A tiny lid swings on the end of a clasp's base strip, and this pin is its hinge. It must never come out in use.

Positions are from the clasp's centre plane, alike on both sides:
- The lid's two cheeks lie between 1.25 and 1.75 mm. Their holes will be made to suit the pin.
- Between them turns the strip's eye, 2.4 mm wide with a 1.2 mm bore. It needs about 0.1 mm of play on the pin.
- The cheeks are thin and must not be squeezed onto the eye during fitting.
- The shut clasp lies in a slot whose walls are at 2.0 mm, so the pin must stay inside that.
- Load: up to 45 N across the pin as the lid snaps over its catch.
- Sweat and washing; 20,000 a year.

A plain rivet would pull the cheeks together as its end is set. This one has a shoulder. The 1.1 mm shank passes through the near cheek and the eye, with 0.1 mm of play, and stops against the inside of the far cheek. Only a 0.8 mm tail goes through. The riveting force then clamps that one cheek against the shoulder, and the gap for the eye stays open.

Both heads are 1.4 mm across, countersunk 0.2 mm into the cheeks and raised 0.1 mm. They end 1.85 mm from the centre plane, 0.15 mm clear of the slot.

The snap load is shared by the two cheeks. The tail is the weaker side: 22.5 N over 0.50 mm² is 45 MPa in shear. The pin is 316 stainless wire, headed at one end and stepped at the other, and riveted once the lid and strip are together.

The model, in FreeCAD:

```python
"""Hinge pin. Its shoulder bears on the far cheek while the tail is riveted, so the cheeks stay apart."""

import FreeCAD as App
import Part
from FreeCAD import Vector

RIVET_D, RIVET_TAIL_D = 1.1, 0.8  # the hinge pin is a shoulder rivet
RIVET_HEAD_D, RIVET_SINK, RIVET_RISE = 1.4, 0.2, 0.1  # its raised countersunk heads
CLASP_W = 3.5
CHEEK_T = 0.5


def turned(*corners):
    """A pin along z, from the corners (radius, z) of its half section."""
    section = [(0, corners[0][1]), *corners, (0, corners[-1][1])]
    points = [Vector(r, 0, z) for r, z in section]
    face = Part.Face(Part.makePolygon(points + points[:1]))
    return face.revolve(Vector(0, 0, 0), Vector(0, 0, 1), 360)


def rivet_head(d, way):
    """The corners of a raised countersunk head on a shank of d, in order along z."""
    r, flank = RIVET_HEAD_D / 2, CLASP_W / 2
    return [(d / 2, way * (flank - RIVET_SINK)), (r, way * flank), (r - RIVET_RISE, way * (flank + RIVET_RISE))][::way]


shoulder = CHEEK_T - CLASP_W / 2

result = turned(
    *rivet_head(RIVET_TAIL_D, -1),
    (RIVET_TAIL_D / 2, shoulder),
    (RIVET_D / 2, shoulder),
    *rivet_head(RIVET_D, 1),
)
Part.show(result)
```
